The front motor drives its track by friction: a wheel on the motor's shaft presses on a plain aluminium drum. Please design the wheel, ten a year.

All distances are from the motor's face, outward. The drum is 42 mm across and its tread lies from 1.2 to 7.2 mm; its axis is 45 mm from the motor's. The shaft is 4 mm across and 12 mm long, with a 0.5 mm flat from 4 mm to its end. The motor hangs on a 2 mm wall, 28 mm across, in front of its face. Two M3 screws hold it, 17 mm apart, with heads 5.7 mm across that reach 3.7 mm out; they must stay accessible.

The wheel is pressed on with up to 27 N. The gearhead's bearing is small, so keep that load close to it. Grit gets in, and the tread should be cheap to renew.

The tread has to be 48 mm across to reach the drum. I use a stock 40 x 3 mm O-ring, stretched into a half-round groove in a 45 mm rim. It grips, is glued in, and costs little to renew.

The wheel is turned from 6061 as a bell. A recess 38.5 mm across and 5 mm deep lets the rim reach back over the motor's wall and screw heads. The tyre's middle then lies only 5 mm from the motor's face. A flat wheel would have to start beyond the heads and would load the bearing further out.

The web is 2 mm thick. A 12 mm hub runs on outward, with a 4.02 mm bore and an M3 set screw on the shaft's flat. Two 6 mm holes through the web can be turned over the motor's screws, and a head passes through them.

Rim, groove and bore are cut in one chucking, so the tyre runs true.

The model, in OpenSCAD:

```openscad
// Drive wheel. z runs outward from the rim's inner end, which lies 1 mm out from the motor's face; DRIVE_GEAR_Y and TYRE_Y count from 13 mm behind that face.

$fn = 96;

EDGE = 0.3;  // lead-in chamfer
DRIVE_MODULE = 1.5;
DRIVE_TEETH = 32;
DRIVE_D = DRIVE_MODULE * DRIVE_TEETH;
TYRE_CORD = 3;
DRIVE_GEAR_Y = 14;
DRIVE_GEAR_W = 7;
DRIVE_GEAR_L = 12;
DRIVE_GEAR_SCREW = 9.2;
KEY_HOLE = 6;
TYRE_Y = 18;
MOTOR_BOLTS = 17;
MOTOR_SHAFT = 4;

RIM_R = (DRIVE_D - TYRE_CORD) / 2;
HUB_R = 12 / 2;
BELL_R = 38.5 / 2;
BELL_DEPTH = DRIVE_GEAR_W - 2;
SHAFT_R = (MOTOR_SHAFT + 0.02) / 2;
eps = 0.01;


// Half the section of the turned piece, with a lead-in on every standing edge.
module section() {
    polygon([
        // outside
        [RIM_R - EDGE, 0],
        [RIM_R, EDGE],
        [RIM_R, DRIVE_GEAR_W - EDGE],
        [RIM_R - EDGE, DRIVE_GEAR_W],
        [HUB_R, DRIVE_GEAR_W],
        [HUB_R, DRIVE_GEAR_L - EDGE],
        [HUB_R - EDGE, DRIVE_GEAR_L],
        // bore
        [SHAFT_R + EDGE, DRIVE_GEAR_L],
        [SHAFT_R, DRIVE_GEAR_L - EDGE],
        [SHAFT_R, BELL_DEPTH + EDGE],
        [SHAFT_R + EDGE, BELL_DEPTH],
        [BELL_R, BELL_DEPTH],
        [BELL_R, EDGE],
        [BELL_R + EDGE, 0]
    ]);
}


// It reaches over the motor's screws, so that its rim lies near the gearhead's bearing.
module bell() {
    difference() {
        rotate_extrude()
            difference() {
                section();
                // groove for the tyre
                translate([RIM_R, TYRE_Y - DRIVE_GEAR_Y])
                    circle(d = TYRE_CORD);
            }

        translate([0, 0, DRIVE_GEAR_SCREW])
            rotate([0, -90, 0])
                cylinder(r = 1.5, h = 8);

        // a key reaches the motor's screws through these
        for (side = [-1, 1])
            translate([0, side * MOTOR_BOLTS / 2, -eps])
                cylinder(d = KEY_HOLE, h = DRIVE_GEAR_L + 2 * eps);
    }
}


bell();
```
